A tendon spool must wind in its own slack. It turns on the same axis as a driven hub, 8.6 mm across, and a claw on the spool lies in a gap in that hub. I need the torsion spring between the two.

The tendon winds at a radius of 4 mm. With the claw against its stop the spring should pull with about 8 N; after 60 degrees of take-up, about 4 N should remain. At the stop, the hub's face and the claw's face lie at the same angle, and the spring hooks over both. Seen from the spool, the spring drives it clockwise.

Axially there are 3.9 mm between the hub's rim and the spool. A sleeve of 5 mm diameter on the axis must stay clear. Six per hand, 120 a year, dry indoor use.

The torque must fall from 32 to 16 N mm over 60 degrees, so the spring has to be soft and well wound up beforehand. I make it from 0.7 mm hard stainless wire, four turns at 10 mm mean diameter when it is wound up at the stop, which is how the program draws it. It is coiled to its free shape: 3.7 turns at 10.8 mm mean diameter, with the spool's leg 110 degrees clockwise of the hub's leg, seen from the spool. Coiled with four turns at 10 mm, it would close to 8.6 mm inside when wound, and bind on the hub. Its rate is E d⁴ / (64 D n), about 17 N mm per radian. Wound by 110 degrees it gives 32 N mm, and after the take-up, at 50 degrees, 15 N mm.

At the stop the wire sees 32 M / (π d³), about 950 MPa, roughly half of what hard wire of this size holds.

The helix is right-handed, so the load winds it tighter. As fitted its inside measures 9.3 mm, clear of the 8.6 mm hub even at its tightest. A pitch of 0.8 mm leaves 0.1 mm between turns and a height of 3.85 mm in the 3.9 mm available.

Both legs bend inward and, as fitted, end 2.7 mm from the axis, 0.2 mm outside the sleeve. On the free shape they must end 3.1 mm from the axis, because winding takes the coil's mean radius from 5.4 to 5 mm and draws them in by 0.4 mm.

CAD program (CadQuery, mm):

```python
"""Right spring, drawn as fitted, wound by 110 degrees with the claw at its stop; this is not the free shape to coil. The hub's end is at z = 0, the spool's above it."""

import math
import cadquery as cq

X = cq.Vector(1, 0, 0)
COIL_D = 10
COIL_WIRE = 0.7
COIL_PITCH = 0.8
COIL_TURNS = 4
LEG_BEND = 1.1
LEG_END = 2.7

LEG_TURN = math.degrees(math.asin((LEG_BEND - COIL_WIRE / 2) / (COIL_D / 2 - LEG_BEND)))  # from the face that a leg hooks over to the end of the coil
COIL_RISE = COIL_PITCH * (COIL_TURNS - LEG_TURN / 180)


def leg_tips(hand):
    return cq.Vector(LEG_END, -hand * COIL_WIRE / 2, 0), cq.Vector(LEG_END, hand * COIL_WIRE / 2, COIL_RISE)


hand = 1

helix = cq.Wire.makeHelix(COIL_PITCH, COIL_RISE, COIL_D / 2, lefthand=hand < 0)
coil = helix.rotate(cq.Vector(0, 0, 0), cq.Vector(0, 0, 1), hand * LEG_TURN).Edges()[0]

legs = []
for tip, end in zip(leg_tips(hand), (coil.startPoint(), coil.endPoint())):
    knee = cq.Vector((COIL_D / 2 - LEG_BEND) * math.cos(math.radians(LEG_TURN)), tip.y, tip.z)
    legs.append((cq.Edge.makeLine(tip, knee), cq.Edge.makeTangentArc(knee, X, end)))

(hub_leg, hub_bend), (spool_leg, spool_bend) = legs
path = cq.Wire.assembleEdges([hub_leg, hub_bend, coil, spool_bend, spool_leg])

spring = (
    cq.Workplane("YZ", origin=leg_tips(hand)[0].toTuple())
    .circle(COIL_WIRE / 2)
    .sweep(path, transition="transformed")
)

result = spring
```
